- Upper front cover of an indoor mobile robot. It must let a laser scanner see 220 degrees, and be removable forward with scanner and superstructure in place.
- Datum: floor under the drive axle; x across, y rearward, z up.
- Outline shared with the skirt below: 279.5 mm nose radius, flat sides 254 mm from the middle. They meet at z 218, or z 240 within x ±128. The skirt laps over the outside and comes off first.
- Rear collar: meets it at y −46.
- Deck: top at z 359, edge 7 mm inside the outline. Superstructure starts at z 360.
- Scanner: hangs head down on an axis at y −235; head up to 50 mm across, from z 265 to 311.5, with a 60 mm square body above.
- Fixing: M4 nuts at x ±70, z 288, in a flange with its front face at y −87.
- Slot filler: sheet angle on the same flange, 53 mm wide, from z 264 to 307.5. It stays there when the collar comes off, and closes the gap that the collar needs for the scanner's head.
- Flame retardant; 1,000 a year.

The scanner needs a deep slot round the nose, which makes this a hollow shape for an injection mould. PC-ABS V0, moulded in white, meets the fire demand.

The slot runs back to a wall at y −90 and out through both sides. It is 48.5 mm high at the front. Floor and ceiling close by 1 degree each toward the back, so the mould can open along y. The mouth is flared.

A 54 mm wide gap through ceiling and back wall lets the 50 mm head pass as the collar is drawn forward. A side core that leaves upward forms the ceiling part of it.

Two screws go through the slot's back wall, where they are reached from the front and hardly show. The top edge ends at z 359, so it slides out under the superstructure.

Along the bottom, the outer part of the 3 mm wall is cut away. The remaining 1.4 mm lip tucks behind the skirt.

CAD program (CadQuery, mm):

```python
"""Front collar."""

import math
import cadquery as cq

SIDES = (1, -1)  # left, right
WIDE = {3: 3.8, 4: 5.2, 5: 6.2, 6: 7.2}  # clearance holes across bends, by thread
SLIDE_PLAY = 0.5  # between the lower edge of the back wall's gap and the slot filler
BASE_R, BASE_HALF, BASE_BLEND, DECK_Z = 279.5, 254, 120, 359
SEAM_Y, SEAM_GAP, BELT_GAP, SKIN_T, SKIN_DRAFT = -46, 1, 0.6, 3, 1  # the side flats lean in from the seam by the draft
SKIRT_Z, BELT_Z, BROW_Z, BROW_X = 33, 218, 240, (128, 143)
SKIN_PROFILE = [(7, SKIRT_Z), (2.5, 66, 120), (0, 200, 600), (0, 342, 50), (3.5, DECK_Z)]
LAP_H, LAP_T = 5, 1.4  # the skirts lap over the collars, so that they come off first
SLOT_Z, SLOT_BACK, SLOT_END = (259.5, 308), -90, (222, 262, -40)  # scanner slot; its back wall runs out to the sides
SLOT_MOUTH = [(-4, 245), (9, 258.5, 6), (24, 265), (24, 302), (3, 308.5, 4), (-4, 322)]
SLOT_ROUND = 78  # the slot runs out round, ahead of the seam
COLLAR_SCREW_X, COLLAR_SCREW_Z = 70, 288
LIDAR_Y = -235
LIDAR_HOLE = 54
FILLER_Z = (264, 307.5)
Z = cq.Vector(0, 0, 1)


def sin(degrees):
    return math.sin(math.radians(degrees))


def cos(degrees):
    return math.cos(math.radians(degrees))


def tan(degrees):
    return math.tan(math.radians(degrees))


def outline(workplane, points):
    """A polygon; a third number rounds that corner. The first corner is sharp."""
    corners = [cq.Vector(*p[:2]) for p in points]
    line = workplane.moveTo(corners[0].x, corners[0].y)
    for given, before, p, after in zip(points[1:], corners, corners[1:], [*corners[2:], corners[0]]):
        if len(given) > 2:
            r = given[2]
            a, b = (before - p).normalized(), (after - p).normalized()
            half = a.getAngle(b) / 2
            start, end = p + a * (r / math.tan(half)), p + b * (r / math.tan(half))
            middle = p + (a + b).normalized() * (r / math.sin(half) - r)
            line = line.lineTo(start.x, start.y).threePointArc((middle.x, middle.y), (end.x, end.y))
        else:
            line = line.lineTo(p.x, p.y)
    return line.close()


def shifted(line, t):
    """An open line moved t to its left, with its corner radii."""
    points = [cq.Vector(p[0], p[1]) for p in line]
    ways = [(b - a).normalized() for a, b in zip(points, points[1:])]
    out = []
    for p, given, a, b in zip(points, line, [ways[0], *ways], [*ways, ways[-1]]):
        q = p + Z.cross(a + b) * (t / (1 + a.dot(b)))
        out.append((q.x, q.y, given[2] - t * math.copysign(1, a.cross(b).z)) if len(given) > 2 else (q.x, q.y))
    return out


def half_plan(z=0, inset=0):
    """The front half of the base from above, open at the back, running 20 past the seam."""
    r, half, blend = BASE_R - inset, BASE_HALF - inset, BASE_BLEND - inset
    reach = half * cos(SKIN_DRAFT) - SEAM_Y * sin(SKIN_DRAFT) - blend
    turn = -math.degrees(math.acos(reach / (r - blend))) - SKIN_DRAFT  # where the blend meets the round front
    cx, cy = (r - blend) * cos(turn), (r - blend) * sin(turn)
    middle = (turn - SKIN_DRAFT) / 2
    x0, y0 = half + 20 * tan(SKIN_DRAFT), SEAM_Y + 20
    x1, y1 = cx + blend * cos(SKIN_DRAFT), cy - blend * sin(SKIN_DRAFT)
    x2, y2 = cx + blend * cos(middle), cy + blend * sin(middle)
    x3, y3 = r * cos(turn), r * sin(turn)
    return (
        cq.Workplane("XY", origin=(0, 0, z))
        .moveTo(x0, y0)
        .lineTo(x1, y1)
        .threePointArc((x2, y2), (x3, y3))
        .threePointArc((0, -r), (-x3, y3))
        .threePointArc((-x2, y2), (-x1, y1))
        .lineTo(-x0, y0)
    )


def band(profile):
    """A closed profile swept round the front half of the plan."""
    start = (BASE_HALF + 20 * tan(SKIN_DRAFT), SEAM_Y + 20, 0)
    inward = cq.Vector(-cos(SKIN_DRAFT), sin(SKIN_DRAFT), 0)
    plane = cq.Plane(origin=start, xDir=inward, normal=inward.cross(Z))
    return outline(cq.Workplane(plane), profile).sweep(half_plan().wire().val(), transition="transformed")


def hull(wall=0):
    """The solid body of the front half of the base, or the room inside a wall of that thickness."""
    (foot, z0), first, *middle, last, (top, z1) = SKIN_PROFILE
    over = 32  # it runs on above and below the skins
    line = [(foot + (foot - first[0]) * over / (first[1] - z0), z0 - over), first, *middle, last, (top + (top - last[0]) * over / (z1 - last[1]), z1 + over)]
    line = [(p[0] + wall, *p[1:]) for p in line]
    core = half_plan(z0 - over, 50).close().extrude(z1 - z0 + 2 * over)
    past_seam = cq.Workplane("XY", origin=(-300, SEAM_Y + 10, 0)).box(600, 30, 400, centered=False)
    return band([*line, (60, z1 + over), (60, z0 - over)]).union(core).cut(past_seam)


def scanner_slot(wall=0):
    back, (x0, x1, y1) = SLOT_BACK + 50, SLOT_END
    rise = (back + 290) * tan(SKIN_DRAFT)
    slot = outline(
        cq.Workplane("YZ"),
        [(-290, SLOT_Z[0] - wall), (back, SLOT_Z[0] + rise - wall), (back, SLOT_Z[1] - rise + wall), (-290, SLOT_Z[1] + wall)],
    ).extrude(270, both=True)
    plan = outline(
        cq.Workplane("XY", origin=(0, 0, 200)),
        [*shifted([(-x1, y1), (-x0, SLOT_BACK, 20), (x0, SLOT_BACK, 20), (x1, y1)], wall), (280, -300), (-280, -300)],
    ).extrude(150)
    run_out = (
        cq.Workplane("YZ")
        .pushPoints([(SEAM_Y - 2 - 150, (SLOT_MOUTH[0][1] + SLOT_MOUTH[-1][1]) / 2)])
        .slot2D(300 + 2 * wall, SLOT_ROUND + 2 * wall)
        .extrude(280, both=True)
    )
    return slot.union(band(shifted(SLOT_MOUTH, -wall))).intersect(plan).intersect(run_out)


def skin_body(wall=0):
    """The hull with the hollow that the collar shows."""
    return hull(wall).cut(scanner_slot(wall))


def below_belt(lift):
    """All that lies under the line between skirt and collar, raised by lift."""
    line = shifted([(-300, BELT_Z), (-BROW_X[1], BELT_Z, 6), (-BROW_X[0], BROW_Z, 7), (BROW_X[0], BROW_Z, 7), (BROW_X[1], BELT_Z, 6), (300, BELT_Z)], lift)
    brow = outline(cq.Workplane("XZ", origin=(0, -100, 0)), [*line, (300, 0), (-300, 0)]).extrude(200)
    return brow.union(cq.Workplane("XY", origin=(-300, -100, 0)).box(600, 400, BELT_Z + lift, centered=False))


def skin_openings():
    """Screw holes and the scanner's gap in the slot's back wall."""
    inside = (0, SLOT_BACK + SKIN_T, 0)
    screws = (
        cq.Workplane("XZ", origin=inside)
        .pushPoints([(side * COLLAR_SCREW_X, COLLAR_SCREW_Z) for side in SIDES])
        .circle(WIDE[4] / 2)
        .extrude(SKIN_T + 2)
    )
    z0, z1 = FILLER_Z[0] - SLIDE_PLAY, SLOT_Z[1]
    gap = cq.Workplane("XZ", origin=inside).moveTo(0, (z0 + z1) / 2).rect(LIDAR_HOLE, z1 - z0).extrude(SKIN_T)  # the scanner's head passes here as the collar draws off
    return screws.union(gap)


def skin_lap():
    """The half of the wall that the other skin takes at the belt line."""
    return below_belt(BELT_GAP).cut(hull(SKIN_T - LAP_T))


def skin():
    room = cq.Workplane("XY", origin=(-300, -300, SKIRT_Z)).box(600, 300 + SEAM_Y - SEAM_GAP / 2, DECK_Z - SKIRT_Z, centered=False)
    return (
        skin_body()
        .cut(skin_body(SKIN_T))
        .intersect(room)
        .cut(below_belt(-LAP_H))
        .cut(skin_lap())
    )


def collar_slide():
    """The core of the collar's mould that forms the scanner's opening; it draws upward."""
    (z0, z1), (w0, w1) = (SLOT_Z[1] - 4, DECK_Z + 62), (LIDAR_HOLE, LIDAR_HOLE + 4)
    back0 = SLOT_BACK + SKIN_T + 1
    back1 = back0 + (w1 - w0) / 2
    head = cq.Workplane(obj=cq.Solid.makeCone(w0 / 2, w1 / 2, z1 - z0, cq.Vector(0, LIDAR_Y, z0), Z))
    passage = (
        cq.Workplane("XY", origin=(0, 0, z0))
        .moveTo(0, (LIDAR_Y + back0) / 2)
        .rect(w0, back0 - LIDAR_Y)
        .workplane(offset=z1 - z0)
        .moveTo(0, (LIDAR_Y + back1) / 2)
        .rect(w1, back1 - LIDAR_Y)
        .loft()
    )
    return head.union(passage)


result = skin().cut(skin_openings()).cut(collar_slide())
```
